A motor's front ball bearing sits in an aluminium hub that loosens as it warms to 95 °C. Your part holds the bearing's outer ring in place from behind.

The ring is 62 mm outside and 53.3 mm in its bore, and stands 0.15 mm proud of the hub. The inner ring, 38.7 mm across, turns at 3000 rpm with the shaft, which is 30 mm in the ring and 37 mm directly behind it; neither may be touched. The hub offers three M4 threads, 10.7 mm deep, on a 74 mm circle at 120°.

When a customer fits a pinion, the shaft pushes the bearing rearwards with 1000 N. Round the hub there is a clear bore of 113 mm, and the winding starts 9 mm behind the ring. 3,000 a year.

The job needs only a flat ring, so it is laser cut from 2.5 mm S355 and zinc plated. No tool is needed at this volume.

The 54 mm bore is just larger than the outer ring's own bore. It covers nearly the whole face of that ring and stays well clear of the inner ring and shaft. The outside is 84 mm, which leaves 2.75 mm beyond the 4.5 mm screw holes and supports the whole of each screw head.

Since the bearing stands proud, the plate bears on it before it can reach the hub.

The fitting push puts 333 N on each screw. Over a 10 mm lever and about 20 mm of width the plate sees 3330/(20 × 2.5²/6) = 160 MPa from the push alone, under half of the steel's yield. Plate and M4 cap heads together take 6.5 of the 9 mm before the winding.

CAD program (FreeCAD, mm):

```python
"""Bearing retainer."""

import FreeCAD as App
import Part
from FreeCAD import Vector
from math import cos, radians, sin

CLEAR = {3: 3.4, 4: 4.5, 6: 6.6}
RETAINER_D, RETAINER_BORE, RETAINER_T, RETAINER_PCD, RETAINER_ANGLES = 84, 54, 2.5, 74, (30, 150, 270)


def polar(r, angle):
    return r * cos(radians(angle)), r * sin(radians(angle))


def circle_of(pcd, angles):
    return [polar(pcd / 2, a) for a in angles]


RETAINER_HOLES = circle_of(RETAINER_PCD, RETAINER_ANGLES)

retainer = Part.makeCylinder(RETAINER_D / 2, RETAINER_T)
retainer = retainer.cut(Part.makeCylinder(RETAINER_BORE / 2, RETAINER_T))
for x, y in RETAINER_HOLES:
    retainer = retainer.cut(Part.makeCylinder(CLEAR[4] / 2, RETAINER_T, Vector(x, y, 0)))

result = retainer
Part.show(result)
```
